Between two groups of outlets in a rack power strip there is a 25 mm gap where live and earth bars cross. Something has to close it and pass on the 50 N that presses the row together lengthwise.

Depths count from the front face, widths from the centre line. The strip's channel has walls at ±21. Its rails lie 4.2 to 5.7 deep, with tips at ±18 and lips 1.2 thick that run forward to 2.4 deep. The bars start 24 deep.

The neighbour on the cord side ends in a T: neck 2.4 mm wide, head 10 x 1.5 mm, starting 1.65 mm past the joint, 2.2 to 7.9 deep. The neighbour on the far side has a 1.5 mm end wall with a 2.7 mm notch for such a T. The row is linked from front to back, then slides along the rails.

Fingers must not get through. One per strip, 4,000 a year.

It carries no contacts and little load: 50 N on the face's 41.6 x 2.2 mm section is under 1 MPa. PC-ABS V0 is enough, injection moulded, with two slides for the side grooves.

The face is 25 x 41.6 mm, so it fills the gap and has 0.2 mm of play at each channel wall. Grooves from 2.2 to 5.9 deep take rail and lip with 0.2 mm in front and behind. Their ends flare, so that the part finds the rails as the row slides in. The flange behind the rails runs the full 25 mm.

A skirt with walls of 1.5 mm at the ends and 1.7 mm along the grooves stiffens the face. It ends 7.9 mm deep, 16 mm short of the bars. At the cord end the skirt has a notch for the neighbour's T; at the far end it has a T of its own with 0.15 mm of play. The notch is open to the rear, so each module drops from the front over the T before it.

The model, in OpenSCAD:

```openscad
// Blank.

$fn = 96;

BLANK_L = 25;
SIDE = 45;
WALL = 1.5;
INNER = SIDE / 2 - WALL;
RAIL_AT = 4.2;
PLAY = 0.2;
DRAFT = 0.5;
SKIN = 1.5;
FACE_H = 2 * (INNER - PLAY);
FACE_T = 2.2;
SEAM = 0.3;
GROOVE = RAIL_AT + WALL + PLAY; // depth of the groove
SKIRT = 7.9; // depth of the skirt
PLAIN_WEB = 16; // half the skirt's inner height
// the grooves' flared mouths
LEAD_L = 2;
LEAD_H = 0.8;
// a T on each module drops into a notch of the next
LINK_NECK = 2.4;
LINK_HEAD = 10;
LINK_PLAY = 0.15;

CORNER_R = 0.8;
eps = 0.01;

// Puts its children at this depth, facing away from the front.
module behind(depth) {
    translate([0, 0, -depth]) mirror([0, 0, 1]) children();
}

// A centred block that narrows with the draft, or widens if it is negative.
module drafted_block(size, depth, draft) {
    linear_extrude(height = depth, scale = [for (s = size) 1 - 2 * depth * tan(draft) / s])
        square(size, center = true);
}

// A convex outline, extruded so that it widens with the draft.
module widening(reach) {
    hull() {
        linear_extrude(height = eps) children();
        translate([0, 0, reach])
            linear_extrude(height = eps)
                offset(delta = reach * tan(DRAFT)) children();
    }
}

// What the mould's two slides form: the grooves for the rails.
module side_cores(flange, web) {
    mouth = flange / 2 + 0.5;
    reach = 20;
    for (turn = [0, 180])
        rotate([0, 0, turn])
            translate([0, -(web + SKIN + PLAY), 0])
                rotate([90, 0, 0]) {
                    widening(reach)
                        translate([-mouth, -GROOVE])
                            square([2 * mouth, GROOVE - FACE_T]);

                    // the flare at each end, its slope run on into the groove
                    for (end = [-1, 1])
                        widening(reach)
                            polygon([[end * mouth, -GROOVE - LEAD_H],
                                     [end * mouth, -GROOVE + LEAD_H],
                                     [end * (mouth - 2 * LEAD_L), -GROOVE + LEAD_H]]);
                }
}

// The front of the face, chamfered at both ends.
module chamfered_front(length) {
    x = length / 2;
    rotate([90, 0, 0])
        linear_extrude(height = FACE_H, center = true)
            polygon([[-x, -SEAM], [x, -SEAM], [x - SEAM, 0], [SEAM - x, 0]]);
}

// The face and skirt that all modules have.
module frame(length, web) {
    depth = SKIRT - FACE_T;
    cut_depth = depth + eps;
    head_at = length / 2 + 1.5 * SKIN + LINK_PLAY;

    difference() {
        union() {
            // the face and the outside of the skirt, as one convex block
            hull() {
                chamfered_front(length);
                behind(FACE_T) drafted_block([length, FACE_H], depth, DRAFT);
            }

            // the T: its neck runs on into the middle of the head
            behind(FACE_T) {
                translate([length / 2, 0, 0])
                    drafted_block([2 * (head_at - length / 2), LINK_NECK], depth, DRAFT);
                translate([head_at, 0, 0])
                    drafted_block([SKIN, LINK_HEAD], depth, DRAFT);
            }
        }

        // inside
        behind(FACE_T)
            hull()
                for (x = [-1, 1], y = [-1, 1])
                    translate([x * (length / 2 - SKIN - CORNER_R), y * (web - CORNER_R), 0])
                        cylinder(h = cut_depth, r1 = CORNER_R, r2 = CORNER_R + cut_depth * tan(DRAFT));

        // notch
        behind(FACE_T)
            translate([-length / 2 + SKIN, 0, 0])
                drafted_block([3 * SKIN, LINK_NECK + 2 * LINK_PLAY], cut_depth, -DRAFT);
    }
}

length = BLANK_L;

difference() {
    frame(length, PLAIN_WEB);
    side_cores(length, PLAIN_WEB);
}
```
